The canopy covers a small quadcopter's electronics and holds camera and radios. Datum: the craft's centre, on the floor.

- Four 2.9 mm posts end 14.7 mm up, 18.0 mm out at front, rear, left and right. M2 screws rise through them to 17.5 mm and must clamp onto the posts. The frame's plate is at 9 mm. A 32.5 mm square circuit board, one corner round each post, sits on rubber dampers there, which the feet must press down to 14.2 mm.
- Camera: 19 mm wide, M2 thread each side, pivot 32.5 mm up and 3.5 mm ahead. Its 14 mm lens looks out 14 to 47 degrees above level.
- Radio tray: M2 each side in lugs 5.1 mm wide, 23.1 mm up, 4.5 mm ahead, 26.4 mm across.
- Two 2.2 mm antenna tubes start 12.3 mm out, 13.3 mm ahead, 25.4 mm up, leaning 25.5 degrees outward and 12 back. A 2.6 mm video antenna leaves rearward, 36 mm up.
- Motor leads enter on the diagonals, battery and capacitor leads on the rear two, and the tubes' antenna wires leave by the front two, all below 19 mm; a USB socket faces front right, as seen from ahead.
- Propellers sweep to 27 mm from the centre.

It takes crashes and must pass radio. 5,000 a year.

Polyethylene bends in a crash, springs back and passes radio, and 5,000 a year carry a mould. The skin is 1.1 mm thick, measured toward the craft's axis; square to its surface it thins to about 0.9 mm beside the nose. The mould parts down the nose, the inside draws downward and the lens window forward. The slanted antenna holes are drilled afterwards.

Four hollow feet, 5 mm outside, stand over the posts. Hollow, they have walls near the skin's thickness and sink less. The rear one's core runs up to the sloping skin, 32 mm up at its highest: ended at 27 mm, as the front one's is to stay below the window, it would stop up to 5 mm short and leave a lump some 3.5 mm thick that would sink. Each has a 3.1 mm recess for the post and above it a 3.0 mm seat for a brass insert, which the screw pulls onto the post's end. The rim stops at 9.2 mm, so it never props on the plate.

Two inner pads, 19 mm apart, grip the camera when its side screws are drawn up. Ribs beside the tray's lugs keep it from turning. Screw heads sit in recesses. A hood shades the lens, and lugs on the skin give the antenna tubes about 4 mm of seat. The rim is notched toward each arm for leads and USB.

The model, in build123d:

```python
"""Canopy. The nose points to -y; right is +x, as seen from ahead."""

import functools
import math
from itertools import accumulate
from build123d import *

UP = (Align.CENTER, Align.CENTER, Align.MIN)
DOWN = (Align.CENTER, Align.CENTER, Align.MAX)
SIDES = (-1, 1)
M2_CLEAR = 2.1
M2_PILOT = 1.6
INSERT_KNURL_D, INSERT_MELT, INSERT_L, BOSS_D = 3.4, 0.4, 2.5, 5  # brass heat-set insert; its knurl melts into a smaller seat
INSERT_SEAT = INSERT_KNURL_D - INSERT_MELT
PAD_T, PLATE_T, ARM_T = 2, 1.5, 4
ARM_Z = PAD_T + PLATE_T
DECK_Z = ARM_Z + ARM_T
TOP_Z = DECK_Z + PLATE_T
EDGE = 0.2
STACK = 25.5
STACK_R = STACK / math.sqrt(2)
FOOT_Z = 14.2
POST_PILOT = 0.5
PILOT_SEAT = 3.1
POST_TOP = FOOT_Z + POST_PILOT
WALL, DRAFT, SEAM_LEAN = 1.1, 1, 2
BEARINGS = (0, 11, 25, 45, 66, 80, 90, 100, 114, 135, 155, 169, 180)  # round the side, from the nose
CANOPY = [  # height, then the radius at each bearing
    (7, 23.6, 22.6, 19.8, 18.4, 20, 22.9, 23.9, 22.9, 20, 18.4, 19.7, 22.4, 23.4),
    (13.8, 23.3, 22.3, 19.5, 18.1, 19.5, 22.1, 23, 22.1, 19.5, 18.1, 19.4, 22.1, 23.1),
    (17, 23.1, 22.1, 19.1, 17.4, 18.2, 20, 20.7, 20, 18.4, 17.5, 18.8, 21.5, 22.6),
    (20, 22.9, 21.9, 18.8, 16.8, 16.9, 17.9, 18.4, 18, 17.4, 17, 18.3, 20.8, 21.8),
    (24, 22.5, 21.5, 18.5, 16.4, 16.1, 16.8, 17.2, 17.1, 16.7, 16.6, 17.8, 19.9, 20.8),
    (28, 22, 21, 18.2, 16.2, 15.5, 15.8, 16, 16, 16, 16.2, 17.3, 18.9, 19.6),
    (32, 21, 20.1, 17.6, 15.7, 14.7, 14.6, 14.6, 14.7, 15, 15.6, 16.4, 17.5, 18),
    (36, 19.2, 18.5, 16.6, 14.9, 13.9, 13.7, 13.6, 13.7, 14.1, 14.7, 15.1, 15.6, 15.8),
    (40, 16.3, 15.9, 14.8, 13.5, 12.7, 12.5, 12.4, 12.4, 12.6, 12.8, 12.9, 13, 13),
    (43.5, 12.6, 12.4, 11.9, 11, 10.2, 9.9, 9.8, 9.7, 9.6, 9.5, 9.4, 9.4, 9.4),
    (46, 8.3, 8.2, 7.9, 7.3, 6.7, 6.4, 6.3, 6.2, 6.1, 6, 5.9, 5.9, 5.9),
    (47.2, 4.4, 4.4, 4.2, 3.9, 3.6, 3.4, 3.3, 3.3, 3.2, 3.2, 3.2, 3.2, 3.2),
    (47.6, 1.6, 1.6, 1.6, 1.5, 1.4, 1.3, 1.3, 1.3, 1.3, 1.3, 1.3, 1.3, 1.3),
]
RIM_Z = TOP_Z + 0.2  # clear of the frame's plate: the feet stand on the posts
NOTCHES = {  # the rim toward each arm: (place along the board's edge toward the side foot, height)
    225: ((-13.3, RIM_Z), (-10.5, 12.4), (2.4, 13.5), (2.8, 15.2), (9.9, 15.2), (10.3, RIM_Z)),
    315: ((-13.3, RIM_Z), (-10.5, 12.4), (-9.6, 12.5), (-9.2, 19.3), (2.4, 19.3), (2.8, 15.2), (9.9, 15.2), (10.3, RIM_Z)),
    45: ((-10.2, RIM_Z), (-9.9, 18.8), (2.4, 18.8), (2.8, 15.2), (9.9, 15.2), (10.3, RIM_Z)),
    135: ((-10.2, RIM_Z), (-9.9, 18.8), (2.4, 18.8), (2.8, 15.2), (9.9, 15.2), (10.3, RIM_Z)),
}
TOE_X, TOE_W, TOE_TOP = 24.4, 4, 11.1
STACK_SCREW_L, BOSS_CORE_D, BOSS_CORE_TOP, REAR_CORE_TOP, RIB_T = 10, 2.8, 27, 33, 0.8  # the feet are hollow up to the skin, the front one up to the window's sill; the skin's inside ends the rear core at 32
HOOD = ((-16, 39.7, 9.4), (-1, 38.2, 8.5))  # y, centre height, radius
HOOD_RAKE = 18
WINDOW = ((-26, 27.9, 49.4, 8.7), (-3, 28.7, 45.6, 7.6))  # y, bottom, top, half width
CAMERA_Y, CAMERA_Z, CAMERA_SEAT_X, CAMERA_PAD_W, CAMERA_PAD_Z = -3.5, 32.5, 11, 6.4, 29.3
TRAY_SCREW_Y, TRAY_SCREW_Z, TRAY_SEAT_X, TRAY_LUG_W, TRAY_PAD_Z = -4.5, 23.1, 14.4, 5.1, 20.2
GUIDE_X, GUIDE_PLAY = 12.2, 0.1  # two ribs flank each lug of the tray, so that it can't turn on its screws
RECESS_D, VENT_Z, VENT_L, VENT_W = 4.2, 37.4, 3.8, 2.4
AERIAL_FOOT, AERIAL_LEAN, AERIAL_RAKE = (12.3, -13.3, 25.4), 25.5, 12
AERIAL_BORE = 1.2
AERIAL_SEAT = 2.1
LUG_D, LUG_BELOW, LUG_ABOVE, LUG_ROOT, LUG_R = 3.8, 1.2, 3.6, 5, 0.4
EAR_D, EAR_WEB, EAR_X, EAR_TURN, EAR_LEAN = 6.2, 2.4, 16.4, 13, 6  # a raised ear round the low screw runs forward to the antenna's lug
SHOULDER = ((8, 23, -3), (14.5, 22.4, -3.3), (17, 18.7, -6.4), (21.5, 11.8, -11))  # the crease that rises from each side foot: z, x, y
DIPOLE_FOOT = (0, 13.5, 36)
DIPOLE_RISE = 20
COLLAR_D = 4.8
COLLAR_L = 5
DIPOLE_SEAT = 2.4
CAMERA_W = 19
TRAY_X = 13.2


def polar(r, angle, across=0, z=0):
    """The point r along a direction and across to its left."""
    c, s = math.cos(math.radians(angle)), math.sin(math.radians(angle))
    return (r * c - across * s, r * s + across * c, z)


def stack_screws():
    return [polar(STACK_R, a)[:2] for a in (0, 90, 180, 270)]


def turned(profile):
    """A piece turned about z from (radius, height) corners."""
    with BuildPart() as piece:
        with BuildSketch(Plane.XZ):
            Polygon(*profile, align=None)
        revolve(axis=Axis.Z)
    return piece.part


def eased(rows, count):
    """Rows at even steps along the skin, on curves that never overshoot the given ones."""
    steps = [math.hypot(b[0] - a[0], b[7] - a[7]) for a, b in zip(rows, rows[1:])]
    rates = [[(v - u) / h for u, v in zip(a, b)] for a, b, h in zip(rows, rows[1:], steps)]
    slopes = [rates[0], *([2 * p * q / (p + q) if p * q > 0 else 0 for p, q in zip(a, b)] for a, b in zip(rates, rates[1:])), rates[-1]]
    starts, out = [0, *accumulate(steps)], []
    for i in range(count):
        s = starts[-1] * i / (count - 1)
        k = max(j for j in range(len(steps)) if starts[j] <= s)
        t, h = (s - starts[k]) / steps[k], steps[k]
        out.append([(1 + 2 * t) * (1 - t) ** 2 * a + t * (1 - t) ** 2 * h * p + t * t * (3 - 2 * t) * b + t * t * (t - 1) * h * q
                    for a, b, p, q in zip(rows[k], rows[k + 1], slopes[k], slopes[k + 1])])
    return out


def inside_of(rows):
    """The rows of the room that lies one wall inside."""
    fine, out = eased(rows, 300), []
    for z in [row[0] for row in rows[:-3]] + [rows[-1][0] - WALL - drop for drop in (1.4, 0.5, 0.1)]:
        near = [(row, math.sqrt(WALL ** 2 - (row[0] - z) ** 2)) for row in fine if 0 <= row[0] - z < WALL]
        out.append((z, *(min(row[k] - across for row, across in near) for k in range(1, len(BEARINGS) + 1))))
    return [(rows[0][0] - 1, *out[0][1:]), *out[1:]]


def shell_body(rows):
    """A smooth body through level sections, with a faint crease along the seam at x = 0."""
    sections = []
    for z, *radii in eased(rows, 36):
        points = [polar(r, a - 90)[:2] for r, a in zip(radii, BEARINGS)]
        with BuildSketch(Plane.XY.offset(z)) as section:
            with BuildLine():
                add(Edge.make_spline([(0, -radii[0]), *points[1:-1], (0, radii[-1])], parameters=[math.radians(a) for a in BEARINGS], scale=False,
                                     tangents=(polar(radii[0], SEAM_LEAN), polar(radii[-1], 180 - SEAM_LEAN))))
                mirror(about=Plane.YZ)
            make_face()
        sections.append(section.sketch.face())
    with BuildPart() as body:
        loft(sections)
    return body.part


def aerial_axis(side):
    """The plane at the foot of an antenna tube, its z along the tube."""
    way = (side * math.tan(math.radians(AERIAL_LEAN)), math.tan(math.radians(AERIAL_RAKE)), 1)
    return Plane(origin=(side * AERIAL_FOOT[0], *AERIAL_FOOT[1:]), z_dir=way)


def dipole_axis():
    return Plane(origin=DIPOLE_FOOT, x_dir=(0, -math.sin(math.radians(DIPOLE_RISE)), math.cos(math.radians(DIPOLE_RISE))), z_dir=(0, *polar(1, DIPOLE_RISE)[:2]))


@functools.cache
def canopy_skin():
    """The outside: dome, lens hood, antenna lugs with their ears, shoulders, toes and the dipole's collar."""
    dome = shell_body(CANOPY)
    with BuildPart() as hood:
        for y, z, r in HOOD:
            with BuildSketch(Plane.XZ.offset(-y)), Locations((0, z)):
                Circle(r)
        loft()
        y, z, r = HOOD[0]
        split(bisect_by=Plane(origin=(0, y + 0.1, z + r), z_dir=(0, *polar(1, HOOD_RAKE)[:2])))
    axis = aerial_axis(1)
    with BuildPart() as ear:
        screw, socket = Vector(TRAY_SCREW_Y, TRAY_SCREW_Z), Vector(axis.origin.Y + LUG_R, axis.origin.Z + LUG_BELOW)
        with BuildSketch(Plane.YZ.offset(EAR_X + 1)):
            with Locations(screw):
                Circle(EAR_D / 2)
            SlotCenterPoint((screw + socket) / 2, socket, EAR_WEB)
        extrude(amount=LUG_ROOT - EAR_X, taper=-DRAFT)
        split(bisect_by=Plane(origin=(EAR_X, TRAY_SCREW_Y, TRAY_SCREW_Z), z_dir=polar(-1, -EAR_TURN, z=-math.tan(math.radians(EAR_LEAN)))))
    with BuildPart() as shoulder:
        for z, x, y in SHOULDER:
            with BuildSketch(Plane.XY.offset(z)):
                Polygon((x, y), (x, 0), (LUG_ROOT, 0), polar(STACK / 2 + 3, -55)[:2], align=None)
        loft(ruled=True)
    with BuildPart() as fittings:
        for dz in (-LUG_BELOW, LUG_ABOVE):
            centre = axis.origin + axis.z_dir * (dz / axis.z_dir.Z)
            with BuildSketch(Plane.XY.offset(centre.Z)) as lug:
                with Locations(Location((LUG_ROOT, centre.Y), -90)):
                    Trapezoid(LUG_D + 0.4, centre.X + LUG_D / 2 - LUG_ROOT, 90 - 2 * DRAFT, align=(Align.CENTER, Align.MIN))
                fillet(lug.vertices().group_by(Axis.X)[-1], LUG_D / 2 - 0.4)
        loft()
        fillet([edge for edge in fittings.edges() if edge.bounding_box().size.Z < 0.01 and edge.center().X > LUG_ROOT + 1], LUG_R)
        with BuildSketch(Plane.XY.offset(RIM_Z - 1)), Locations((TOE_X - TOE_W / 2, 0)):
            RectangleRounded(TOE_W, TOE_W, 1)
        extrude(amount=TOE_TOP - RIM_Z + 1)
        add(ear.part)
        add(shoulder.part)
        mirror(about=Plane.YZ)
        with Locations(dipole_axis()):
            Cone(COLLAR_D / 2 + 0.6, COLLAR_D / 2, COLLAR_L, align=UP)
    with BuildPart() as skin:
        add(dome)
        add(hood.part)
        add(fittings.part)
    return skin.part


@functools.cache
def canopy_room():
    """What the core forms: the room between the hollow feet, their ribs and the pads; the seats of posts and inserts; the notched rim."""
    hollow = shell_body(inside_of(CANOPY))
    reach, top, seat, tip, lean = 30, CANOPY[-1][0], POST_TOP + INSERT_L, DECK_Z + STACK_SCREW_L, math.tan(math.radians(DRAFT / 2))
    pin = turned([(0, FOOT_Z - 1), (PILOT_SEAT / 2 + EDGE, FOOT_Z - 1), (PILOT_SEAT / 2 + EDGE, FOOT_Z), (PILOT_SEAT / 2, FOOT_Z + EDGE), (PILOT_SEAT / 2, POST_TOP),
                  (INSERT_SEAT / 2, POST_TOP), (INSERT_SEAT / 2, seat), (M2_CLEAR / 2, seat), (M2_CLEAR / 2, tip), (M2_PILOT / 2, tip + 0.5), (0, tip + 0.5)])
    with BuildPart() as feet:
        with BuildSketch(Plane.XY.offset(FOOT_Z)):
            with Locations(*stack_screws()):
                Circle(BOSS_D / 2)
            with GridLocations(0, 2 * (STACK_R + BOSS_D), 1, 2):
                Rectangle(RIB_T, 2 * BOSS_D)
            with GridLocations(2 * (STACK_R + BOSS_D), 0, 2, 1):
                Rectangle(2 * BOSS_D, BOSS_D - 1)
        extrude(amount=top - FOOT_Z, taper=-DRAFT / 2)
        for place, core_top in zip(stack_screws(), (BOSS_CORE_TOP, REAR_CORE_TOP, BOSS_CORE_TOP, BOSS_CORE_TOP)):
            with BuildSketch(Plane.XY.offset(FOOT_Z)), Locations(place):
                Circle(BOSS_CORE_D / 2)
            extrude(amount=core_top - FOOT_Z, taper=DRAFT / 2, mode=Mode.SUBTRACT)
    with BuildPart() as pads:
        with BuildSketch(Plane.YZ.offset(CAMERA_W / 2 - 1)) as saddle, Locations((CAMERA_Y, CAMERA_PAD_Z)):
            Trapezoid(CAMERA_PAD_W, top - CAMERA_PAD_Z, 90 + DRAFT / 2, align=(Align.CENTER, Align.MIN))
            fillet(saddle.vertices().group_by(Axis.Y)[0], CAMERA_PAD_W / 2 - EDGE)
        extrude(amount=2 * CAMERA_PAD_W)
        split(bisect_by=Plane(origin=(CAMERA_W / 2, 0, CAMERA_Z), z_dir=(1, 0, lean)))
        with BuildSketch(Plane.XY.offset(TRAY_PAD_Z)):
            with Locations((GUIDE_X, TRAY_SCREW_Y)):
                Rectangle(2 * BOSS_D, TRAY_LUG_W + 2 * (GUIDE_PLAY + RIB_T), align=(Align.MIN, Align.CENTER))
            with Locations((TRAY_X + (TRAY_SCREW_Z - TRAY_PAD_Z) * lean, TRAY_SCREW_Y)):
                Rectangle(BOSS_D, TRAY_LUG_W + 2 * GUIDE_PLAY, align=(Align.MAX, Align.CENTER), mode=Mode.SUBTRACT)
        extrude(amount=top - TRAY_PAD_Z, taper=-DRAFT / 2)
        mirror(about=Plane.YZ)
    with BuildPart() as room:
        add(hollow)
        add(feet.part, mode=Mode.SUBTRACT)
        add(pads.part, mode=Mode.SUBTRACT)
        with Locations(*stack_screws()):
            add(pin)
        with Locations((0, 0, RIM_Z)):
            Box(2 * reach + 20, 2 * reach + 20, RIM_Z + 5, align=DOWN)
        for angle, rim in NOTCHES.items():
            way = -1 if angle in (225, 45) else 1
            with BuildSketch(Plane(origin=polar(STACK / 2, angle), x_dir=polar(1, angle + 90), z_dir=polar(1, angle))):
                Polygon(*[(way * t, z) for t, z in ((rim[0][0], RIM_Z - 1), *rim, (rim[-1][0], RIM_Z - 1))][::-way], align=None)
            extrude(amount=reach / 3)
    return room.part


@functools.cache
def canopy_window():
    with BuildPart() as window:
        for y, low, high, half in WINDOW:
            with BuildSketch(Plane.XZ.offset(-y)), Locations((0, (low + high) / 2)):
                SlotOverall(high - low, 2 * half, rotation=90)
        loft()
    return window.part


@functools.cache
def canopy_side_holes():
    """The right side's screw holes with their recesses, and its vent."""
    with BuildPart() as holes:
        for y, z, seat in ((CAMERA_Y, CAMERA_Z, CAMERA_SEAT_X), (TRAY_SCREW_Y, TRAY_SCREW_Z, TRAY_SEAT_X)):
            with BuildSketch(Plane.YZ.offset(seat)), Locations((y, z)):
                Circle(RECESS_D / 2)
            extrude(amount=6, taper=-DRAFT)
            with BuildSketch(Plane.YZ.offset(seat)), Locations((y, z)):
                Circle(M2_CLEAR / 2)
            extrude(amount=-2)
        with BuildSketch(Plane.YZ.offset(CAMERA_W / 2 - 0.5)), Locations((CAMERA_Y, VENT_Z)):
            SlotOverall(VENT_L, VENT_W)
        extrude(amount=7, taper=-DRAFT)
    return holes.part


def canopy_moulding():
    """The canopy as it leaves the mould."""
    skin, room, window, holes = canopy_skin(), canopy_room(), canopy_window(), canopy_side_holes()
    with BuildPart() as moulding:
        add(skin)
        add(room, mode=Mode.SUBTRACT)
        add(window, mode=Mode.SUBTRACT)
        add(holes, mode=Mode.SUBTRACT)
        mirror(holes, about=Plane.YZ, mode=Mode.SUBTRACT)
    return moulding.part


moulding = canopy_moulding()
with BuildPart() as canopy:
    add(moulding)
    with Locations(*(aerial_axis(side) for side in SIDES)):
        Cylinder(AERIAL_SEAT / 2, 2 * LUG_ABOVE, align=UP, mode=Mode.SUBTRACT)
        Cylinder(AERIAL_BORE / 2, 2 * LUG_BELOW, align=DOWN, mode=Mode.SUBTRACT)
    with Locations(dipole_axis().offset(-1)):
        Cylinder(DIPOLE_SEAT / 2, COLLAR_L + 1, align=UP, mode=Mode.SUBTRACT)

result = canopy.part
```
